At each end of both runways the bridge must be caught by a polyurethane buffer, 25 mm across and 20 long, with an M6 x 10 stud. Design the block that holds the buffer.

It sits on a flat steel bar 7.9 mm thick, which may be drilled and tapped but has soft resin below. Measured up from that bar, the bridge's striker covers 14 to 34 mm, and the bridge's end plate passes over the block at 34 mm. Sideways there are 42 mm between the guide block and the rack, with the striker in the middle. At one end of the runways the hoods over the bridge's pinions pass too: from 28 mm up, they stand 3.5 mm nearer than the rack. The bridge arrives at 250 mm/s with 14 J, shared by two buffers. 48 a year.

The end plate passes at 34 mm, so the block is 32 high and its screw heads must be sunk. It is 30 wide, which leaves 6 mm to the guide block and to the rack, and 2.5 mm to a passing hood.

The buffer's tapped hole is 19 mm up: the buffer then clears the bar by 6.5 and meets the striker over most of its face. If 7 J are taken in 10 mm with a rising force, the peak is 1.4 kN, a tipping moment of 27 N m. Two M8 screws, 32 and 55 mm behind the face that carries the buffer, hold that easily and stay clear of the M6 hole.

The counterbores are 9.3 deep. An M8 x 30 screw then enters 7.3 of the bar's 7.9 mm and doesn't press into the resin. The block is S235, 70 long, milled because of the deep counterbores, and zinc plated.

CAD program (CadQuery, mm):

```python
"""X stop."""

import cadquery as cq

PITCH = {4: 0.7, 5: 0.8, 6: 1, 8: 1.25, 10: 1.5, 12: 1.75, 16: 2}
CORE = {4: 3.3, 5: 4.2, 6: 5, 8: 6.8, 10: 8.5, 12: 10.2, 16: 14}
CLEAR = {4: 4.5, 5: 5.5, 6: 6.6, 8: 9, 10: 11, 12: 13.5, 16: 18}
CAP_HEAD = {4: (7, 3), 5: (8.5, 4), 6: (10, 5), 8: (13, 6), 10: (16, 8), 12: (18, 10), 16: (24, 14)}  # ISO 4762: across, key
X_STOP, X_STOP_SCREWS, X_STOP_SINK, X_BUFFER_Z = (70, 30, 32), [(32, 0), (55, 0)], 9.3, 19


def blind_tap(body, m, depth, plane, points):
    """Cut a blind tapped hole at each point, along the plane's normal."""
    holes = cq.Workplane(plane).pushPoints(points)
    thread = holes.circle(m / 2).extrude(depth)
    core = holes.circle(CORE[m] / 2).extrude(depth + 3 * PITCH[m])
    return body.cut(thread).cut(core)


length, w, h = X_STOP
p = (
    cq.Workplane("XY")
    .box(length, w, h, centered=(False, True, False))
    .edges("|Z")
    .fillet(2)
    .copyWorkplane(cq.Workplane("XY", origin=(0, 0, h)))
    .pushPoints(X_STOP_SCREWS)
    .cboreHole(CLEAR[8], CAP_HEAD[8][0] + 1, X_STOP_SINK)
)
p = blind_tap(p, 6, 14, "YZ", [(0, X_BUFFER_Z)])

result = p
```
